The right front caster of a robotic mower hangs on one bar that is both swivel stem and axle. Origin: where the swivel axis meets the ground; x to the mower's left, y rearward, z up, mm.

- Stem on x = y = 0. It slides 8 mm down in a sleeve of 8.1 bore, z 116 to 150, when the nose is lifted. A magnet cap sits on its end at z 166.
- Wheel: 92 across, 52 wide, centred at (0, −20, 46), axle along x, open towards −x.
- Wheel bearings, 8 bore: x 2 to 9 and x −16 to −23. An M8 lock nut, 9.2 high, holds them at x 9.
- Steel collars, 3 thick, are welded on as shoulders below z 116 and beyond x −23.
- Load: 260 N upward at the wheel in a jolt.
- Soil, water, fertiliser.
- 60,000 a year.

The bar has to leave the wheel on its open side, climb past it and return to the swivel axis. One 8 mm bar does this with three right-angle bends, and 8 mm, bought slightly under size to leave room for its coating, fits both bearings and sleeve without turning.

The upright leg runs at x −39, which leaves 9 mm beside the wheel. The cross leg runs at z 101. Bends have a 12 mm centre-line radius; they end at z 113 and x −27, so both collars sit on straight bar.

The jolt acts 44 mm from the upper bend: 260 × 44 = 11.4 N m. An 8 mm bar has a section modulus of 50 mm³, so the stress is 227 MPa.

I choose C45, bent soft, preheated for welding the collars, then hardened and tempered to about 30 HRC. That leaves a wide margin. The axle end at x 20 takes 13 mm of M8 thread. Black zinc flake protects it from rust. It adds about 0.01 mm a side, so a full 8 mm bar would grow to 8.02 and not enter the bearings, whose bore is 7.992 to 8.000. The bar must therefore be bought ground to 7.95 to 7.97, which gives 7.97 to 7.99 when coated.

The part in CadQuery (millimetres):

```python
"""Right caster rod."""

import cadquery as cq

CASTER_R = 46
TRAIL = 20
ROD_D = 8
ROD_BEND = 12
ROD_OUT = 39
ROD_OVER = 101
STEM_TOP = 166
AXLE_END = 20


def rod_path(side):
    """The corners of a caster's rod, from the axle's end to the top of the stem, about the foot of the swivel axis."""
    return [
        cq.Vector(-side * AXLE_END, -TRAIL, CASTER_R),
        cq.Vector(side * ROD_OUT, -TRAIL, CASTER_R),
        cq.Vector(side * ROD_OUT, 0, ROD_OVER),
        cq.Vector(0, 0, ROD_OVER),
        cq.Vector(0, 0, STEM_TOP),
    ]


corners = rod_path(-1)

# All corners are square, so each bend begins and ends ROD_BEND from its corner
edges = []
start = corners[0]
for before, corner, after in zip(corners, corners[1:], corners[2:]):
    along = (corner - before).normalized()
    onward = (after - corner).normalized()
    bend_start = corner - along * ROD_BEND
    bend_end = corner + onward * ROD_BEND
    edges.append(cq.Edge.makeLine(start, bend_start))
    edges.append(cq.Edge.makeTangentArc(bend_start, along, bend_end))
    start = bend_end
edges.append(cq.Edge.makeLine(start, corners[-1]))
path = cq.Wire.assembleEdges(edges)

rod = (
    cq.Workplane(cq.Plane(origin=corners[0], xDir=(0, 1, 0), normal=(-1, 0, 0)))
    .circle(ROD_D / 2)
    .sweep(path)
)

result = rod
```
